A hand-pushed welding boom rolls on two light steel rails that lie loose on a workshop floor. This piece joins the rails and keeps them at gauge.
- The rails' webs are 5.9 mm thick, with their inner faces 494.1 mm apart.
- Each web has an 11 mm hole, 21 mm above the floor. An M10 bolt comes through it from outside and reaches 12.5 mm past the web's inner face.
- At the web, the rail's foot and its fillet rise to 11.2 mm above the floor.
- Parts of the trolley pass over the piece, 31.8 mm above the floor.
- A loaded trolley pushes a rail outward with about 100 N at one corner.
- Dust and weld spatter, indoors.
- 300 a year.

Length is the size that matters: the two ends are the gauge, so the piece is cut square to 494.1 mm and the bolts pull the webs hard against it. A 100 N push is nothing for a steel bar, so room and thread decide the section. Between the rail's foot and the passing trolley there are 20.6 mm. Bright S235 hexagon, 19.05 mm across flats and lying flat side up, fills 11.5 to 30.5 mm above the floor and clears both. It leaves 4.5 mm of steel round an M10 thread at the flats, and its flats give a spanner a hold while the bolts are tightened. Each end is drilled 19 mm deep on the bar's axis and tapped, so the bolt's 12.5 mm never reaches the bottom. Sawing, drilling and tapping in a jig is all the machining there is.

The model, in FreeCAD:

```python
"""Track tie. X runs along the bar from its middle and Z points up; Z = 0 is the bar's axis, 21 mm above the floor."""

import math

import FreeCAD as App
import Part
from FreeCAD import Vector

RAIL_X = 250
RAIL_WEB = 5.9
TIE_AF = 19.05
TIE_LENGTH = 2 * RAIL_X - RAIL_WEB
TIE_HOLE_DEPTH = 19
X = Vector(1, 0, 0)


def hexagon(flats, x=0):
    radius = flats / 2 / math.cos(math.radians(30))
    angles = [math.radians(60 * i) for i in range(6)]
    points = [Vector(x, radius * math.cos(a), radius * math.sin(a)) for a in angles]
    return Part.Face(Part.makePolygon(points + points[:1]))


def bores(places, d, depth):
    """Holes that go down from each place."""
    return [Part.makeCylinder(d / 2, depth, point, -up) for point, up in places]


tie = hexagon(TIE_AF, -TIE_LENGTH / 2).extrude(X * TIE_LENGTH)
tie = tie.cut(bores([(X * (side * TIE_LENGTH / 2), X * side) for side in (-1, 1)], 10, TIE_HOLE_DEPTH))

result = tie
Part.show(result)
```
